An emergency stop button sits in a cabinet wall of 1 mm stainless sheet, and people hit it hard. We want something behind the sheet, inside the dry cabinet, to stop it from denting. The button's neck is 22 mm in diameter. Its collar outside is 29.5 mm across, and the contact block screws on from behind with a 29 mm face, clamping whatever lies between. From the button's centre, a frame bar begins 40 mm above and a post 55 mm to one side; the other directions are free. Take a slap of the hand as 200 N. One per machine, so 100 a year, and it should cost next to nothing.

A plain plate clamped by the button itself needs no screws of its own, though it does need glue. I make it 70 mm square, which stays 5 mm below the frame bar and 20 mm off the post.

At 2 mm it is twice as thick as the wall. Held by the button alone, it doesn't protect the wall: a slap bends the sheet inward, and beyond the 29 mm clamped face the sheet comes away from the flat plate behind it. There the wall is no stiffer than before, and it still takes the whole 200 N round the collar's 93 mm. So before the button goes in, the plate is glued to the wall over its whole 70 mm square face, with toughened two-part epoxy on clean, lightly roughened metal, and pressed flat until it sets. Meanwhile a 22 mm polythene plug, to which epoxy doesn't stick, keeps the two holes in line, as the neck has only 0.3 mm of play. A layer 0.2 mm thick takes 0.9 ml of glue, or 90 ml a year.

Bending stiffness goes with the cube of thickness, so wall and plate glued into one 3 mm thickness give 3³ = 27 times the wall alone. The push then reaches the thin sheet round the plate's 271 mm edge instead of the collar's 93 mm.

The hole is 22.3 mm, a free fit on the neck, and the corners are rounded to 5 mm for the fitter's hands.

Inside a dry cabinet, galvanised sheet is enough and the cut edges can stay bare. Laser cutting suits a hundred a year, since a punch tool would have nothing to earn.

The part in build123d (millimetres):

```python
"""Stop doubler."""

import math
from typing import NamedTuple
from build123d import *

UP = (0, 0, 1)
CUT = Mode.SUBTRACT
STANDING = (Align.CENTER, Align.CENTER, Align.MIN)
TAP_DRILL = {3: 2.5, 4: 3.3, 5: 4.2, 6: 5, 8: 6.8, 12: 10.2}
REAM_STOCK = 0.2
BUTTON_HOLE = 22.3
DOUBLER_T = 2
SMALL_DOUBLER = (70, 70)


class Holes(NamedTuple):
    """Like holes, entered at spots. With a thread depth, d is the thread's size; sink is a counterbore (d, depth), ream a reamed depth."""
    spots: list
    along: tuple
    d: float
    depth: float
    thread: float = 0
    sink: tuple = ()
    ream: float = 0

    def drill_size(self):
        return TAP_DRILL[self.d] if self.thread else round(self.d - REAM_STOCK, 1) if self.ream else self.d


def rod(d, at, along, length, mode=Mode.ADD):
    with Locations(*[Plane(spot, z_dir=along) for spot in (at if isinstance(at, list) else [at])]):
        Cylinder(d / 2, length, align=STANDING, mode=mode)


def drill(*groups):
    for holes in groups:
        rod(holes.drill_size(), holes.spots, holes.along, holes.depth, CUT)
        if holes.thread or holes.ream:
            rod(holes.d, holes.spots, holes.along, holes.thread or holes.ream, CUT)
        if holes.sink:
            rod(holes.sink[0], holes.spots, holes.along, holes.sink[1], CUT)


def outline(*corners):
    """A face through corners (x, y) or (x, y, radius)."""
    spots, arcs = [Vector(*c[:2]) for c in corners], []
    for k, corner in enumerate(corners):
        here, radius = spots[k], corner[2] if len(corner) > 2 else 0
        a, b = (spots[k - 1] - here).normalized(), (spots[(k + 1) % len(spots)] - here).normalized()
        half = math.radians(a.get_angle(b)) / 2
        reach = radius / math.tan(half)
        arcs.append((here + a * reach, here + (a + b).normalized() * (radius / math.sin(half) - radius), here + b * reach) if radius else (here,))
    edges = []
    for arc, following in zip(arcs, arcs[1:] + arcs[:1]):
        if len(arc) == 3:
            edges.append(Edge.make_three_point_arc(*arc))
        if (following[0] - arc[-1]).length > 1e-6:
            edges.append(Edge.make_line(arc[-1], following[0]))
    face = Face(Wire(edges))
    return face if face.normal_at().Z > 0 else -face


def oblong(x0, x1, y0, y1, radius=0):
    return outline((x0, y0, radius), (x1, y0, radius), (x1, y1, radius), (x0, y1, radius))


size = SMALL_DOUBLER
d = BUTTON_HOLE
spots = [(0, 0, 0)]

w, h = size
# Glued to the wall over its whole face with toughened epoxy, before the button goes in
with BuildPart() as plate:
    extrude(oblong(-w / 2, w / 2, -h / 2, h / 2, 5), amount=DOUBLER_T)
    drill(Holes(spots, UP, d, DOUBLER_T))

result = plate.part
```
